Cold vapour returns from a chiller's evaporator to its compressor through this line. Coordinates in mm: x right and y forward from the cabinet's middle, z up from the bench.

- Compressor socket: mouth at (71, -135, 140), facing +x, 8.1 bore, 11 deep.
- Coil tail: mouth at (53, 20, 335), facing down, 8.1 bore.
- The compressor floats on rubber and moves by up to 1.5.
- A shelf edge at x = 80, from z = 240 to 260, and the cabinet's side at x = 104.8 bound the way up. Insulation 6 thick must fit round the line there.
- A 2 mm capillary is soldered along the line, on the side toward the cabinet's middle, and lies under the same insulation.
- Keep the insulated line below z = 293, where a panel lip begins, until it is inboard of x = 85.
- 17 kg/h of R404A vapour at about 20 kg/m³; it must carry oil along. Up to 15 bar at rest.
- Joints are permanent. 1,000 a year.

Both sockets have an 8.1 mm bore, so an 8 × 0.75 mm soft copper tube fits them directly, with 11 mm laps for brazing. Its 6.5 mm bore gives the vapour 17/3,600/20 = 0.00024 m³/s over 33 mm², about 7 m/s, which carries the oil along the level run. In the riser the vapour flows down to the compressor, and the oil falls with it.

The line leaves the compressor sideways and rises at x = 92, midway between shelf edge and cabinet side. With 6 mm of insulation it is 20 mm across and keeps 2 mm or more on either side. The insulation is slit, and the slit must lie over the capillary, which would otherwise push the foam out to the shelf edge.

At z = 280 it turns level, so the insulation's top is at 290 mm, below the lip. It crosses diagonally to the coil and turns up into the tail.

The 140 mm riser and the 160 mm level run stand at right angles. Both can bend a little, which eases the load that the compressor's movement puts on the brazed joints. Bends have a 16 mm radius, two diameters, which soft tube takes without flattening.

The part in build123d (millimetres):

```python
"""Suction line."""

from build123d import *

WIDE_LINE = (8, 0.75)
LAP = 11
SUCTION_R = 16
STUB_END_X = 71
SUCTION_AT = (-135, 140)
COIL_X = 53
TAIL_Z = 335
COIL_OUT = (COIL_X, 20)
SOCKET_X = STUB_END_X - LAP
RISER_X = 92
SUCTION_Z = 280
SUCTION_ROUTE = [(SOCKET_X, *SUCTION_AT), (RISER_X, *SUCTION_AT), (RISER_X, SUCTION_AT[0], SUCTION_Z), (*COIL_OUT, SUCTION_Z), (*COIL_OUT, TAIL_Z + LAP)]


def piped(route, r, d, wall, origin=None):
    """A tube along a route, with the route's start as the origin."""
    points = [Vector(p) - Vector(origin or route[0]) for p in route]
    with BuildLine() as path:
        FilletPolyline(*points, radius=r) if len(points) > 2 else Line(*points)
    with BuildSketch(Plane(points[0], z_dir=points[1] - points[0])) as section:
        Circle(d / 2)
        Circle(d / 2 - wall, mode=Mode.SUBTRACT)
    sweep(section.sketch, path.wire())


route = SUCTION_ROUTE
r = SUCTION_R
size = WIDE_LINE

with BuildPart() as piece:
    piped(route, r, *size)

result = piece.part
```
